- This sheet is the laying surface of one 1,200 mm module of an air table. Cloth stacks must float on it, then lie still when the air is off.
- Below it: a flat MDF core, glued on, with six air grooves across the table. The grooves are 10 mm wide and 9.5 mm deep, at 190 mm pitch, centred on the module, and reach 1,565 mm either side of the table's centre line.
- Air enters each module through one pipe of 36 mm bore, into a channel in the core, 44 mm wide and 9.5 mm deep, that joins the six grooves.
- At both ends: side rails with inner faces 3,320 mm apart, their tops 3 mm above the core.
- Next modules follow at 1,200 mm; sheets must not push against each other.
- Cloth is up to 2,800 mm wide and slides over the surface all day.
- 120 a year.

The rails stand 3 mm above the core, so the sheet is 3 mm thick and finishes flush. Phenolic laminate is hard and smooth enough for cloth to slide on, and comes flat in that thickness.

It is drawn at 1,196 × 3,316 mm. The missing 4 mm leaves a seam between modules.

A sheet exactly as long as the gap between the rails would have no play: cut slightly long, or swollen by damp, it wouldn't go down onto the core. At 3,316 mm it leaves 2 mm at each rail. Sharp top edges at the seams and round the air holes can pull threads, so I break all the top edges by 0.3 mm. That opens each hole's mouth to 2.6 mm; the bore below it, which sets the flow, stays at 2 mm.

Air holes must land on the grooves, so their pitch along the table is 190 mm. Across the table I place twelve rows at 254 mm. The outer rows are 2,794 mm apart, almost the width of the widest cloth.

Holes of 2 mm keep the pressure even. The twelve on one groove total 38 mm², against 95 mm² in the groove, and all 72 total 226 mm² against 418 mm² in the channel and about 1,020 mm² in the pipe. The holes therefore throttle the flow, not the passages. They are drilled through a template, which keeps them over the grooves on every sheet.

The model, in build123d:

```python
"""Top skin."""

from build123d import *

STANDING = (Align.CENTER, Align.CENTER, Align.MIN)
TABLE_Y = 1715
MODULE = 1200
RAIL_W = 55
RAIL_Y = TABLE_Y - RAIL_W
SKIN_T = 3
SEAM = 4
RAIL_GAP = 2  # at each rail, so that the sheet goes down between them
EDGE_BREAK = 0.3  # on the top edges, which cloth slides over
GALLERY_PITCH = 190
GALLERIES = 6
AIR_HOLE, AIR_HOLE_PITCH, AIR_HOLE_ROWS = 2, 254, 12


def make_plain_skin():  # the sheet before its air holes are drilled
    with BuildPart() as skin:
        Box(MODULE - SEAM, 2 * (RAIL_Y - RAIL_GAP), SKIN_T, align=STANDING)
    return skin.part


with BuildPart() as skin:
    add(make_plain_skin())
    with GridLocations(GALLERY_PITCH, AIR_HOLE_PITCH, GALLERIES, AIR_HOLE_ROWS):
        Hole(AIR_HOLE / 2)
    chamfer(skin.faces().sort_by(Axis.Z)[-1].edges(), EDGE_BREAK)

result = skin.part
```
